A boom's square steel tube wears a sheet cover, and four hydraulic pipes run outside the cover on its left. One piece is to hold the upper pipe clamp and steady the cover's bars.

Measured from the tube's axis, y toward the front:
- Tube: 180 mm square, corner radius 10 mm.
- Cover, inside: 132 mm to each side; its back at y = -102 mm; open in front.
- Two steel bars, 20 x 8 mm, lie flat inside the cover's back, centred 115 mm to each side.
- The clamp sits 162 mm to the left, level with its lower twin, so that the pipes run straight. It is 130 mm long, with M6 screws at y = -24 and 44 mm.
- The cover may be slotted for it.
- Load: pipes, oil and the pull of hoses. Ten a year.

A flat plate across the tube does both jobs, and a laser cuts it complete apart from two threads. It is S355, so it welds to the tube and the bars.

The square opening is 0.4 mm wider than the tube's widest place, so that it slides over with 0.2 mm on each side. An opening of 180.4 mm, for a tube of exactly 180 mm, could be 1.0 mm too small: EN 10219 allows a tube of this size 0.8% more, which is 181.4 mm, and its sides may bulge besides. So each tube is measured before its plate is cut, and the program takes the width as `OUTER_WIDEST`. It stands at 181.4 mm, which makes the opening 181.8 mm. The opening's corners have a radius of 8 mm, the sharpest that the standard allows this tube. The outline stays 2 mm inside the cover's sides and meets its back. At the two back corners it steps in by 8 mm, where the bars pass and are welded.

On the left an ear, 132 mm wide, runs out to 162 mm and passes through the cover. The clamp therefore bears on steel and not on thin sheet, and the cover comes off without touching the pipes.

The clamp's screws go into the ear's edge, which sets the thickness: 10 mm leaves 2 mm on each side of an M6 thread. The threads are 12 mm deep.

The part in CadQuery (millimetres):

```python
"""Clamp rib."""

import math
import cadquery as cq


def tan(degrees):
    return math.tan(math.radians(degrees))


PITCH = {3: 0.5, 4: 0.7, 5: 0.8, 6: 1, 8: 1.25, 10: 1.5, 12: 1.75, 16: 2, 20: 2.5}  # ISO metric coarse
PLATE = 10  # steel plate of chassis, forks and ribs
TUBE_BEHIND = 125
FORK_SPAN = 324  # over the cheeks of shoulder and knee
RAIL_T = 8
BACK_Y = -227
COVER_T = 3
SEAM_Z = 413
MOUTH_Z = 1330
FRONT_RIB_Y, SHROUD_TOP_X, RAIL_INSET, CLAMP_RIB_Z = -25, 128, 20, 1135
OUTER_WIDEST = 181.4  # the tube's widest place: enter it as measured before the plate is cut; EN 10219 allows 181.4, and bulge besides
TUBE_R = 8  # the sharpest corner that EN 10219 allows the tube
UPPER_CLAMP_Y = -115
UPPER_CLAMP_SCREWS = (-34, 34)


def symmetric(*half):
    """The corners of an outline from those of its right half, given bottom to top."""
    return [*half, *((-x, y) for x, y in reversed(half) if x)]


def tapped(at, d, depth):
    """A blind thread along +x, drilled three pitches deeper."""
    core, floor = (d - PITCH[d]) / 2, depth + 3 * PITCH[d]
    return (
        cq.Workplane("XY", origin=at)
        .polyline([(0, 0), (0, d / 2), (depth, d / 2), (depth, core), (floor, core), (floor + core / tan(59), 0)])
        .close()
        .revolve(360, (0, 0, 0), (1, 0, 0))
    )


TAPER = math.degrees(math.atan2(FORK_SPAN / 2 - SHROUD_TOP_X, MOUTH_Z - SEAM_Z))


def shroud_x(z):
    return FORK_SPAN / 2 - (z - SEAM_Z) * tan(TAPER)


def tube_opening(size):
    return cq.Workplane("XY").rect(size + 0.4, size + 0.4).extrude(PLATE).edges("|Z").fillet(TUBE_R)


RIB_BACK, RIB_FRONT = BACK_Y + TUBE_BEHIND, FRONT_RIB_Y + TUBE_BEHIND


def shroud_rib(z):
    """A rib round the outer tube, notched for the cover rails."""
    x, notch = shroud_x(z) - COVER_T - 2, shroud_x(z) - RAIL_INSET - 11
    return (
        cq.Workplane("XY")
        .polyline(symmetric((notch, RIB_BACK), (notch, RIB_BACK + RAIL_T), (x, RIB_BACK + RAIL_T), (x, RIB_FRONT)))
        .close()
        .extrude(PLATE)
        .cut(tube_opening(OUTER_WIDEST))
    )


def make_clamp_rib():
    middle = UPPER_CLAMP_Y + TUBE_BEHIND
    pad = (
        cq.Workplane("XY", origin=(-FORK_SPAN / 2, middle, 0))
        .box(FORK_SPAN / 2 - 110, 2 * 66, PLATE, centered=(False, True, False))
    )
    part = shroud_rib(CLAMP_RIB_Z).union(pad)
    for y in UPPER_CLAMP_SCREWS:
        part = part.cut(tapped((-FORK_SPAN / 2, middle + y, PLATE / 2), 6, 12))
    return part


result = make_clamp_rib()
```
